- A silver toy sword for a robot 280 mm tall, pushed into either fist and pulled out by children from age five.
- The fist has a straight socket, 5.25 mm wide and open at both ends. Datum: the middle of the fist.
- The socket runs from the fist's lower face, 12 mm below the datum, to 11.2 mm above it, where it widens into a funnel that ends at about 12.5 mm.
- A rubber ring of 1.5 mm cord lies 3 mm above the datum, in a groove 7.5 mm across. It should grip the sword with about a sixth of squeeze.
- On show, the middle of the sword's disc stands 31 mm above the datum. Only the ring holds it there: the grip can be pushed on until the disc meets the fist.
- The arm holds at most 20 g.
- It will be bent and stepped on, and must not splinter. No edge may be sharp, and the tip has to pass the point test of EN 71-1.
- 100,000 a year, at the lowest cost.

Being stepped on rules out a brittle plastic. Polypropylene bends and comes back, and silver pigment saves painting. The whole sword is one moulding, parted through the flat of the blade.

The grip is a 5 mm round, 25 mm long below its disc. In the ring's groove it leaves 1.25 mm for the 1.5 mm cord, which is the squeeze asked for, and its end is rounded to find the ring. Eight shallow grooves mark the part that shows above the fist.

The blade is 25.5 mm wide and up to 3.6 mm thick along its ridge, and up to 4.4 mm over the raised panels on its two faces. It thins to 1 mm at the edges, which are left flat and blunt. The disc above the grip is 14 mm across, with a pocket in each face so that only 3 mm of plastic is left in the middle.

The tip is the weak spot: it is 1.2 by 1 mm, so the point test has to confirm it.

CAD program (build123d, mm):

```python
"""Sword. Its origin is the middle of its disc, 31 mm above the middle of the fist; z points to the tip, x through the blade's thickness."""

import math
from build123d import *

DRAFT = 0.7
GRIP_D = 5
BLADE = [(0.6, 106), (1.4, 104.8), (13, 30), (12.3, 26), (0, 15), (-12.5, 30), (-1.4, 104.8), (-0.6, 106)]
HILT = [(9, 24), (9, 19), (4.5, 15), (4, 4), (-5, 4.5), (-14.5, 11), (-13, 14), (-4, 13), (-7, 18), (-8.5, 26)]
BLADE_PANEL = [(0, 84), (3.5, 72), (4, 44), (7, 31), (0, 22), (-7, 31), (-4, 44), (-3.5, 72)]
BLADE_FULLER = [(0, 64), (1.6, 58), (1.6, 41), (3.8, 33), (0, 27.5)]
POMMEL_D, GRIP_L, GRIP_RIBS = 14, 32, (-17.5, 1.3, 8)  # the grip's grooves: place of the first, pitch, how many


def polygon(points):
    return Face(Wire.make_polygon(points))


def facets(points, inset=0.0):
    """The convex, faceted solid round the points, inset all round."""
    with BuildPart() as hull:
        ConvexPolyhedron(list(dict.fromkeys(tuple(map(float, p)) for p in points)))
    if not inset:
        return hull.part.solid()
    planes, corners = [(f.normal_at(), f.normal_at().dot(f.center()) - inset) for f in hull.faces()], {}
    for normal, level in planes:
        flat = Plane(normal * level, z_dir=normal)
        ring = [flat.origin + flat.x_dir * a + flat.y_dir * b for a, b in ((900, 900), (-900, 900), (-900, -900), (900, -900))]
        for other, limit in planes:
            over = [other.dot(p) - limit for p in ring]
            edges = zip(ring, ring[1:] + ring[:1], over, over[1:] + over[:1])
            ring = [p for a, b, u, v in edges for p in [a] * (u < 1e-7) + ([a + (b - a) * (u / (u - v))] if min(u, v) < -1e-7 and max(u, v) > 1e-7 else [])]
        corners.update({tuple(round(v, 4) for v in p): tuple(p) for p in ring})
    return facets(corners.values())


def whole(outline):
    """The closed outline of which this is the half."""
    return outline + [(-x, y) for x, y in outline[::-1] if x]


def spot(axis, at, level):
    """A point from its two other coordinates, in the order x, y, z, and its level on the axis."""
    return Vector(*at[:"xyz".index(axis)], level, *at["xyz".index(axis):])


def grown(outline, by):
    turn = math.copysign(1, sum(a[0] * b[1] - a[1] * b[0] for a, b in zip(outline, outline[1:] + outline[:1])))
    normals = [Vector(b[1] - a[1], a[0] - b[0]).normalized() * turn for a, b in zip(outline, outline[1:] + outline[:1])]
    return [tuple(Vector(p) + (m + n) * (by / (1 + m.dot(n))))[:2] for p, m, n in zip(outline, normals[-1:] + normals, normals)]


def block(axis, outline, start, end, draft=DRAFT):
    """A prism of this outline at start, which narrows toward end by the draft (widens, if that is negative)."""
    low = [spot(axis, p, start) for p in outline]
    high = [spot(axis, p, end) for p in grown(outline, -abs(end - start) * math.tan(math.radians(draft)))]
    sides = [polygon([low[k - 1], low[k], high[k], high[k - 1]]) for k in range(len(low))]
    return Solid(Shell([polygon(low), polygon(high), *sides])).fix()


def peg(axis, at, d, start, end, draft=DRAFT):
    """A round of diameter d at start, which narrows toward end by the draft."""
    foot, length = spot(axis, at, start), abs(end - start)
    base = Plane(foot, spot(axis, (0.8, 0.6), 0), spot(axis, at, end) - foot)
    return Solid.make_cone(d / 2, d / 2 - length * math.tan(math.radians(draft)), length, base) if draft else Solid.make_cylinder(d / 2, length, base)


def turned(profile, origin, way, inset=0.0, smooth=False):
    """A solid of revolution from (radius, place) pairs that begin and end on the axis; smooth rounds all but the end faces."""
    way = Vector(way).normalized()
    out = Vector(0, 1, 0) if abs(way.Y) < 0.5 else Vector(1, 0, 0)
    if inset:
        profile = [(0, profile[0][1] + inset), *grown(whole(profile), -inset)[1:len(profile) - 1], (0, profile[-1][1] - inset)]
    points = [Vector(origin) + out * r + way * h for r, h in profile]
    if smooth:
        rim = Wire([Edge.make_line(*points[:2]), Edge.make_spline(points[1:-1]), Edge.make_line(*points[-2:]), Edge.make_line(points[-1], points[0])])
    else:
        rim = Wire.make_polygon(points)
    return Solid.revolve(Face(rim), 360, Axis(origin, way))


ridge = [(s * t, 0, z) for s in (1, -1) for t, z in ((1.8, 28), (1.8, 16), (0.9, 101))]
raised = [(s * (2.2 - (z - 22) / 80 - abs(y) / 9), y, z) for y, z in BLADE_PANEL for s in (1, -1)]
(first, pitch, count), r = GRIP_RIBS, GRIP_D / 2
ribs = [(r - sink, first + k * pitch + dz) for k in range(count) for sink, dz in ((0, -0.3), (0.2, 0), (0, 0.3))]
with BuildPart() as sword:
    add(facets([(s * 0.5, y, z) for y, z in BLADE for s in (1, -1)] + ridge))  # its edges are blunt: a toy
    add(facets(raised))
    add(block("x", whole(BLADE_FULLER), -3, 3, 0).cut(facets(raised, 0.3)), mode=Mode.SUBTRACT)
    with BuildSketch(Plane.YZ):
        Polygon(*HILT, align=None)
    extrude(amount=1.3, both=True)
    add([peg("x", (0, 0), POMMEL_D, 0, s * 3.7, 4) for s in (1, -1)])
    add([peg("x", (0, 0), POMMEL_D - 6.5, s * 1.5, s * 5, -12) for s in (1, -1)], mode=Mode.SUBTRACT)
    add(turned([(0, -GRIP_L), (r - 0.6, 0.1 - GRIP_L), (r, 1 - GRIP_L), *ribs, (r, -6), (0, -5.5)], (0, 0, 0), (0, 0, 1)))

result = sword.part
```
